This is the second reduction gear of a micro servo, a wheel with a pinion above it. It spins freely on a 1.4 mm steel spindle at about 1,100 rpm and carries 15 mN·m at stall.

The wheel's underside, z 0, rests on a 3.5 mm ring. The driver is acetal with 10 teeth: module 0.25, 20°, shift +0.6, 3.22 mm over the tips, up to z 1.0. The driven wheel is acetal with 32 teeth: module 0.3, 20°, shift −0.5, 9.84 mm over the tips, z 1.25 to 3.25. Both are on nominal centres of 6.0 mm. Reductions of 3.8:1 in and 4:1 out are fixed. A 1.8 mm hub stands on the neighbouring axis, 5.96 mm away, from z 1.1 up; the output gear starts at z 3.5. The air may be damp. We need two million a year from a moulder whose acetal won't fill walls much under 0.4 mm.

The 4:1 output fixes an 8-tooth pinion, and the mating wheel's tips limit its root circle to 2.0 mm. Round a 1.46 mm bore that leaves 0.27 mm of rim. Acetal won't fill it here, and more teeth would spoil the ratio, so the gear is moulded in nylon. Both mates are acetal, which makes unlike pairs.

Nylon swells in damp air, by about 0.7%. The 38-tooth wheel therefore has 0.06 mm of backlash to grow into. At 9.8 mm over the tips it passes the neighbouring hub by 0.16 mm, even when it floats up beside it.

The wheel is 1.0 mm thick. The pinion is 2.4 mm long, so it spans the driven wheel's full 2.0 mm. It carries 15 / 1.2 = 12.5 N at stall. With one tooth carrying, that is about 56 MPa at the root, over damp nylon's 45, so the pinion is too weak for a stall in damp air: a jam may spoil its teeth.

A longer pinion alone doesn't help: the driven wheel would still mesh over 2.0 mm, and the output gear at z 3.5 is in the way. With a driven wheel 2.8 mm thick and this pinion 3.2 mm long, the root would bear 56 × 2.0 / 2.8 = 40 MPa. The output gear and the case's top would then have to stand 0.8 mm higher, and the spindle and the driven wheel's pin be 0.8 mm longer. That moves levels which the brief sets, so the lead engineer has to settle it with the designers of those pieces before this gear is made. Until then the gear keeps to the brief's levels. It ends at z 3.4, which leaves 0.1 mm of end play. The gate is hidden in a 0.3 mm pocket under the wheel, where its stub touches nothing.

The model, in build123d:

```python
"""Gear B."""

from math import acos, cos, degrees, pi, radians, sin, tan
from build123d import *

UPPER_SEAM = 16.0
LEAD_IN = 0.15
RUN = 0.06
END_PLAY = 0.1  # over each gear of a stack
WHEEL_GAP = 0.25
STAGES = [(0.2, 9, 47, 20, 0.8, -1.26, 0.04, 2.4, 9.38),
          (0.25, 10, 38, 20, 0.6, -0.6, 0.06, 3.22, 9.8),
          (0.3, 8, 32, 20, 0.5, -0.5, 0.04, 3.25, 9.84),
          (0.4, 7, 23, 25, 0.3, -0.3, 0.04, 3.76, 9.7)]
CENTRES = [5.5, 6.0, 6.0, 6.0]  # of each stage
ROOT_GAP = 0.25  # in modules
A_FACE = 0.9
B_FACE = 1.0
C_FACE = 2.0
A_Z = UPPER_SEAM + 0.2
B_Z = A_Z + A_FACE + WHEEL_GAP
C_Z = B_Z + B_FACE + WHEEL_GAP
OUTPUT_Z = C_Z + C_FACE + WHEEL_GAP
A_SHOULDER_D = 3.8
C_HUB_D = 1.8
GATE_POCKET_R, GATE_POCKET_D, GATE_POCKET_DEPTH = 2.7, 1.8, 0.3  # under the wheel, so that the gate's vestige passes what lies below
SPINDLE_D = 1.4
ON_FLOOR = (Align.CENTER, Align.CENTER, Align.MIN)
HANGING = (Align.CENTER, Align.CENTER, Align.MAX)


def polar(radius, angle):
    return radius * cos(radians(angle)), radius * sin(radians(angle))


def gear_outline(module, teeth, pressure_angle, shift, backlash, tip_r, root_r):
    """Involute teeth with round roots, one of them on +x."""
    angle, step = radians(pressure_angle), 360 / teeth
    base_r = module * teeth / 2 * cos(angle)
    foot_r = max(base_r, root_r + 0.3 * module)
    thickness = pi / 2 + 2 * shift * tan(angle) - backlash / module / 2
    flank = []
    for share in (0, 0.12, 0.35, 0.65, 1):
        radius = foot_r + share * (tip_r - foot_r)
        roll = acos(min(base_r / radius, 1))
        flank.append((radius, degrees(thickness / teeth + tan(angle) - angle - tan(roll) + roll)))
    rising, falling = [polar(radius, -half) for radius, half in flank], [polar(radius, half) for radius, half in flank]
    with BuildLine() as tooth:
        Spline(*rising)
        ThreePointArc(rising[-1], (tip_r, 0), falling[-1])
        Spline(*falling[::-1])
        ThreePointArc(falling[0], polar(root_r, step / 2), polar(foot_r, step - flank[0][1]))
    with BuildSketch() as outline:
        make_face([edge.rotate(Axis.Z, k * step) for k in range(teeth) for edge in tooth.edges()])
    return outline.sketch


def pinion_outline(stage):
    module, teeth, _, angle, shift, _, backlash, pinion_d, wheel_d = STAGES[stage]
    return gear_outline(module, teeth, angle, shift, backlash, pinion_d / 2, CENTRES[stage] - wheel_d / 2 - ROOT_GAP * module)


def wheel_outline(stage):
    module, _, teeth, angle, _, shift, backlash, pinion_d, wheel_d = STAGES[stage]
    return gear_outline(module, teeth, angle, shift, backlash, wheel_d / 2, CENTRES[stage] - pinion_d / 2 - ROOT_GAP * module)


stage = 1
face = B_FACE
height = OUTPUT_Z - END_PLAY - B_Z
shaft_d = SPINDLE_D
shoulder = 0.0
hub = 0.0

with BuildPart() as gear:
    extrude(wheel_outline(stage), face)
    extrude(Plane.XY.offset(face) * pinion_outline(stage + 1), height - face)
    if shoulder:
        Cylinder(A_SHOULDER_D / 2, face + shoulder, align=ON_FLOOR)
    if hub:
        Cylinder(C_HUB_D / 2, hub, align=HANGING)
    with Locations(Plane.XY.offset(-hub).reverse()):
        CounterSinkHole((shaft_d + RUN) / 2, shaft_d / 2 + LEAD_IN, height + hub)
    with Locations((GATE_POCKET_R, 0)):
        Cone(GATE_POCKET_D / 2, GATE_POCKET_D / 2 - GATE_POCKET_DEPTH, GATE_POCKET_DEPTH, align=ON_FLOOR, mode=Mode.SUBTRACT)

result = gear.part
```
